- Worktop of a studio desk, for keyboard, mouse and controllers.
- Datum: x from the desk's centre, y back from the front edge, z up from the floor.
- It lies on four arms at z = 740. Outer arms: connectors at x = ±762, y = 224 and 416; 8 mm dowels at y = 48 and 384. Inner arms: connectors at x = ±254, y = 384; dowels at y = 288 and 416.
- The outer arms are flat only back to y = 475.8.
- Legs stand beyond both ends, with inner faces at x = ±778 and tops at z = 765.
- A steel beam is held up against the underside by M6 screws at y = 170, x = 0, ±240, ±480 and ±720. They reach 10 mm in.
- Rack panels start at about y = 506; leads drop behind the worktop at the centre.
- 350 N spread, or 400 N down on the front edge. Drinks get spilled.
- 600 a year.

The arms at 740 and the leg tops at 765 call for a 25 mm board if the surfaces are to be flush. I use MDF bought with black melamine on both faces, so nothing needs painting. It is routed to 1551 × 472 mm; 1.5 mm edge band brings it to 1554 × 475. That leaves 1 mm to each leg and stops 0.8 mm short of where the outer arms curve up.

Every fitting goes in from below and stays blind, so the top is unbroken. The connector bolts cut their thread in 5 mm pilots 16 deep, which leaves 9 mm of board. Dowel holes are 12 deep. The beam's screws will be undone and done up again, so they get threaded inserts, in 8.5 mm holes 14 deep.

At the middle of the rear edge a scallop 20 mm deep widens the gap to the rack panels from about 30 to 50 mm for leads. Its ends blend at 25 mm radius so that the band can follow. The outer corners are cut at 3 mm.

The part in CadQuery (millimetres):

```python
"""Desktop, drawn underside up, with the origin at the middle of the board."""

import cadquery as cq

THICK, THIN = 25, 18
BAND = 1.5
CORNER = 3
BAY = 490
BAY_PITCH = BAY + THIN
INSIDE = 3 * BAY + 2 * THIN  # between the black sides
OUTSIDE = INSIDE + 2 * THICK  # between the white legs
DESK_D, DESK_PLAY = 475, 1
SCALLOP_R, SCALLOP_DEPTH, SCALLOP_BLEND = 35, 20, 25
TUBE_Y = 170
TUBE_BOLTS = [240 * k for k in range(-3, 4)]
CAM_AXIS = THIN / 2
LONG_GRIP = 15
LONG_PILOT = (5, LONG_GRIP + 1)
DOWEL_D, DOWEL_GRIP, DOWEL_ROOM = 8, 11.5, 0.5
DOWEL_FACE = (DOWEL_D, DOWEL_GRIP + DOWEL_ROOM)
INSERT_PILOT = (8.5, 14)
SIDE_ARM_FITTINGS = (224, 416), (48, 384)
DIVIDER_ARM_FITTINGS = (384,), (288, 416)

# The board lies underside up, so y runs from the back of the desk to the front
SIDE_X = INSIDE / 2 + CAM_AXIS
DIVIDER_X = BAY_PITCH / 2
bolts, dowels = [
    [(hand * x, DESK_D / 2 - y) for x, spots in [(SIDE_X, side), (DIVIDER_X, divider)]
     for hand in (-1, 1) for y in spots]
    for side, divider in zip(SIDE_ARM_FITTINGS, DIVIDER_ARM_FITTINGS)
]
inserts = [(x, DESK_D / 2 - TUBE_Y) for x in TUBE_BOLTS]

width = OUTSIDE - 2 * (DESK_PLAY + BAND)
depth = DESK_D - 2 * BAND

scallop = (
    cq.Workplane("XY")
    .center(0, -depth / 2 - SCALLOP_R + SCALLOP_DEPTH)
    .circle(SCALLOP_R)
    .extrude(THICK, both=True)
)
scallop_corners = cq.selectors.BoxSelector(
    (-SCALLOP_R, -depth / 2 - 1, -1), (SCALLOP_R, -depth / 2 + 1, 1)
)

result = (
    cq.Workplane("XY")
    .box(width, depth, THICK)
    .edges("|Z")
    .fillet(CORNER)
    .cut(scallop)
    .edges(scallop_corners)
    .fillet(SCALLOP_BLEND)
    .faces(">Z")
    .workplane(origin=(0, 0, 0))
    .pushPoints(bolts)
    .hole(*LONG_PILOT)
    .pushPoints(dowels)
    .hole(*DOWEL_FACE)
    .pushPoints(inserts)
    .hole(*INSERT_PILOT)
)
```
